Design the moving body of a robot sander, which carries an air motor below and slides on four rods above. From its top face and the motor's axis: 8 mm h6 rods stand at x ±19.25, y ±10; M4 stop screws at y ±21; and on the axis an 18 mm plunger rests 8 mm above the face, with a 10 mm recess in its foot and an M5 screw through it. The motor cartridge is 50 mm across and 26 mm long. Above its top, a 27 mm hub rises 5.5 mm, the shaft with its circlip (16.2 mm) 8.1 mm, and a 3 mm pin at x = 20.8 by 3.5 mm. An M52 x 0.75 ring clamps it from below. A 1.5 mm hole in the cartridge's top, 18.5 mm from the axis at 110 degrees from +x, vents the room round the hub and must stay open.

Air at 0.6 MPa enters the cartridge at -42 degrees from +x, 7.7 mm below its top, and leaves through a slot from 25 to 160 degrees; both ports are G1/4. The rods bear 7.3 N m. Keep within 70 x 65 mm in plan; 600 a year.

Rod seats, motor bore and thread must share one axis system, so the housing is milled and bored from one piece of 6061-T6, then anodised. The alloy also keeps the moving weight low, and a 35 degree cone under the body removes metal the motor does not need.

The roof over the cartridge is 8.5 mm thick. That just hides the shaft's end and leaves 7.7 mm for the rod seats. They are reamed to 7.97 mm for a press fit, and an M3 set screw from the front or back locks each rod.

A 20 mm post, 8 mm high, carries the plunger, and a 9.97 mm spigot on top centres it. The M5 thread runs down through both.

One boss, 5 mm proud on the +x face, holds both G1/4 ports at y ±16.5. A 7 mm duct leads from each straight into the motor bore, so no cross drilling needs plugging. The bore opens with a 0.7 mm lead for the cartridge.

The model, in CadQuery:

```python
"""Motor housing. Its lower end is at z = 0 on the motor's axis, and the brief's top face at z = 39.5. Names in Z_ are heights above the work face."""

import math
import cadquery as cq

SIDE = 60
HALF = SIDE / 2
OVERHANG = 5  # the port boss reaches this much further on +x
CORNER = 2  # cut on the upright edges
BREAK = 0.4  # cut on the edges at the seams and on the mouths of seats
FINE_BREAK = 0.2  # on small holes, and where a seat has no length to spare
HOUSING_H = 39.5
FRONT_MARK, LEFT_MARK = 0.5, 0.8  # depths of the 90 degree grooves that mark the tool axis
PLUNGER_SCREW_D = 5
POST_D, POST_H = 20, 8  # the housing's post, which carries the plunger
PILOT_D = 10
PILOT_H = 2.5
PILOT_FIT = 0.03
ROD_X = 19.25  # in line with the set screws
ROD_Y = 10
ROD_D = 8
ROD_SEAT = 7.7
ROD_PRESS = 0.03  # the seat is reamed this much under size, H7, and stays tight on the thinnest h6 rod
ROD_DRILL, ROD_REAMED = 7.8, 7.2  # the reamer stops short of the seat's floor
LOCK_SCREW_D, LOCK_SCREW_DROP = 3, 4.8
STOP_Y = 21
STOP_THREAD_D = 4
NECK_D, NECK_H, CONE_ANGLE = 57, 6, 35
BOSS_D, PORT_Y, PORT_DROP = 20, 16.5, 13
PORT_D = 13.16
PORT_THREAD = 9
PORT_CORE = 11.8
PORT_DEPTH = 11.1
DUCT_D, DUCT_DROP, DUCT_END = 7, 15.4, 14  # from each port into the motor bore
MOTOR_D = 50
MOTOR_LEAD = 0.7
RING_THREAD_D = 52
RING_THREAD_H = 5.2
RING_RELIEF = 1.5
RING_MOUTH_D = 52.2
RING_RIM_H = 8
RING_FLARE_H = 3.3
RING_GAP = 0.2
MOTOR_L = 18
PIN_R = 20.8
PIN_CLEAR = 3.1
PIN_ABOVE = 4
LOWER_LIP = 2
LOWER_FLANGE = 6
UPPER_LIP, UPPER_FLANGE, UPPER_HUB_D = 1.5, 2, 27
VENT_ANGLE = 110
VENT_RECESS_D = 33
VENT_RECESS = 0.5
VENT_POCKET_D, VENT_POCKET_R, VENT_POCKET_DEPTH = 5, 17.5, 1  # leads from the recess to the vent
LOWER_BEARING = (12, 28, 8, 17.1)  # 6001: bore, outside, width, over the inner ring
UPPER_BEARING = (10, 22, 6, 13.8)  # 6900
SHIM_T = 0.5
COVER_T = 0.5
Z_SHAFT = 34.5  # top of the shaft's head
Z_LOWER_BEARING = Z_SHAFT + COVER_T + SHIM_T
Z_MOTOR = Z_LOWER_BEARING + LOWER_BEARING[2] + LOWER_LIP
Z_UPPER_PLATE = Z_MOTOR + MOTOR_L
Z_UPPER_BEARING = Z_UPPER_PLATE + UPPER_LIP
Z_TOP_SHIM = Z_UPPER_BEARING + UPPER_BEARING[2]
Z_RING = Z_MOTOR - LOWER_FLANGE - RING_THREAD_H - RING_FLARE_H - RING_RIM_H
Z_HOUSING = Z_RING + RING_RIM_H + RING_FLARE_H + RING_GAP


def polar(r, angle):
    return r * math.cos(math.radians(angle)), r * math.sin(math.radians(angle))


def four(x, y):
    return [(x, y), (-x, y), (-x, -y), (x, -y)]


RODS = four(ROD_X, ROD_Y)
STOPS = [(0, STOP_Y), (0, -STOP_Y)]
CONE_TOP_R = HALF * math.sqrt(2) + OVERHANG
NECK_PROFILE = [(NECK_D / 2 - BREAK, 0), (NECK_D / 2, BREAK), (NECK_D / 2, NECK_H),
                (CONE_TOP_R, NECK_H + (CONE_TOP_R - NECK_D / 2) * math.tan(math.radians(CONE_ANGLE)))]
MOTOR_SEAT = Z_UPPER_PLATE + UPPER_FLANGE - Z_HOUSING
THREAD_FROM, THREAD_TO, THREAD_RELIEF = RING_RELIEF, RING_THREAD_H, 1.2
HUB_ROOM_D, HUB_ROOM = UPPER_HUB_D + 1, Z_TOP_SHIM + 0.4 - Z_HOUSING
CLIP_ROOM_D, CLIP_ROOM = 17, HUB_ROOM + 2.6
HOUSING_BORE = [(RING_MOUTH_D / 2 + FINE_BREAK, 0), (RING_MOUTH_D / 2, FINE_BREAK), (RING_MOUTH_D / 2, THREAD_FROM), (RING_THREAD_D / 2, THREAD_FROM),
                (RING_THREAD_D / 2, THREAD_TO), (RING_MOUTH_D / 2, THREAD_TO), (RING_MOUTH_D / 2, THREAD_TO + THREAD_RELIEF),
                (MOTOR_D / 2 + BREAK, THREAD_TO + THREAD_RELIEF), (MOTOR_D / 2, THREAD_TO + THREAD_RELIEF + MOTOR_LEAD), (MOTOR_D / 2, MOTOR_SEAT),
                (VENT_RECESS_D / 2, MOTOR_SEAT), (VENT_RECESS_D / 2, MOTOR_SEAT + VENT_RECESS), (HUB_ROOM_D / 2, MOTOR_SEAT + VENT_RECESS),
                (HUB_ROOM_D / 2, HUB_ROOM), (CLIP_ROOM_D / 2, HUB_ROOM), (CLIP_ROOM_D / 2, CLIP_ROOM)]
SEAT = cq.Workplane("XY", origin=(0, 0, MOTOR_SEAT))
TOP = cq.Workplane("XY", origin=(0, 0, HOUSING_H))
RIGHT = cq.Workplane("YZ", origin=(HALF + OVERHANG, 0, 0))


def turned(points):
    """A closed section beside the z axis, revolved."""
    return cq.Workplane("XZ").polyline(points).close().revolve(360, (0, 0), (0, 1))


# V grooves on the front and left faces
centre_marks = (
    cq.Workplane("XY")
    .moveTo(0, -HALF).polygon(4, 2 * FRONT_MARK)
    .moveTo(-HALF, 0).polygon(4, 2 * LEFT_MARK)
    .extrude(HOUSING_H)
)

# one boss for inlet and exhaust
boss = (
    cq.Workplane("YZ", origin=(HALF, 0, HOUSING_H - PORT_DROP))
    .slot2D(2 * PORT_Y + BOSS_D, BOSS_D)
    .extrude(OVERHANG)
)

post = (
    cq.Workplane("XY", origin=(0, 0, HOUSING_H))
    .circle(POST_D / 2).extrude(POST_H)
    .faces(">Z").edges().chamfer(BREAK)
    .faces(">Z").workplane()
    .circle((PILOT_D - PILOT_FIT) / 2).extrude(PILOT_H)
    .faces(">Z").edges().chamfer(BREAK)
)

lock_screws = (
    cq.Workplane("XZ", origin=(0, -ROD_Y, 0))
    .pushPoints([(x, HOUSING_H - LOCK_SCREW_DROP) for x in (ROD_X, -ROD_X)])
    .circle(LOCK_SCREW_D / 2)
    .extrude(HALF - ROD_Y)
)

housing = (
    cq.Workplane("XY")
    .box(SIDE, SIDE, HOUSING_H, centered=(True, True, False))
    .edges("|Z").chamfer(CORNER)
    .faces(">Z").edges().chamfer(BREAK)
    .cut(centre_marks)
    .cut(turned([*NECK_PROFILE, (CONE_TOP_R, 0)]))
    .union(boss)
    .union(post)
    .cut(turned([(0, 0), *HOUSING_BORE, (0, CLIP_ROOM)]))
    .faces(">Z").workplane().hole(PLUNGER_SCREW_D)
)

housing = (
    housing
    .copyWorkplane(SEAT)
    .pushPoints([(PIN_R, 0)]).circle(PIN_CLEAR / 2).cutBlind(PIN_ABOVE)  # clocks the motor
    .copyWorkplane(SEAT)
    .pushPoints([polar(VENT_POCKET_R, VENT_ANGLE)]).circle(VENT_POCKET_D / 2).cutBlind(VENT_POCKET_DEPTH)
    .copyWorkplane(TOP)
    .pushPoints(RODS).cboreHole(ROD_DRILL, ROD_D - ROD_PRESS, ROD_REAMED, ROD_SEAT)
    .copyWorkplane(TOP)
    .pushPoints(STOPS).hole(STOP_THREAD_D, HOUSING_H - MOTOR_SEAT)
)

# mouths of the rod seats
housing = (
    housing.edges("%CIRCLE")
    .filter(lambda e: abs(e.radius() - (ROD_D - ROD_PRESS) / 2) < 1e-4 and abs(e.Center().z - HOUSING_H) < 1e-4)
    .chamfer(FINE_BREAK)
)

housing = (
    housing
    .cut(lock_screws)
    .cut(lock_screws.mirror("XZ"))
    .copyWorkplane(RIGHT)
    .pushPoints([(y, HOUSING_H - PORT_DROP) for y in (PORT_Y, -PORT_Y)])
    .cboreHole(PORT_CORE, PORT_D, PORT_THREAD, PORT_DEPTH)
    .copyWorkplane(RIGHT)
    .pushPoints([(y, HOUSING_H - DUCT_DROP) for y in (PORT_Y, -PORT_Y)])
    .hole(DUCT_D, HALF + OVERHANG - DUCT_END)
)

result = housing
```
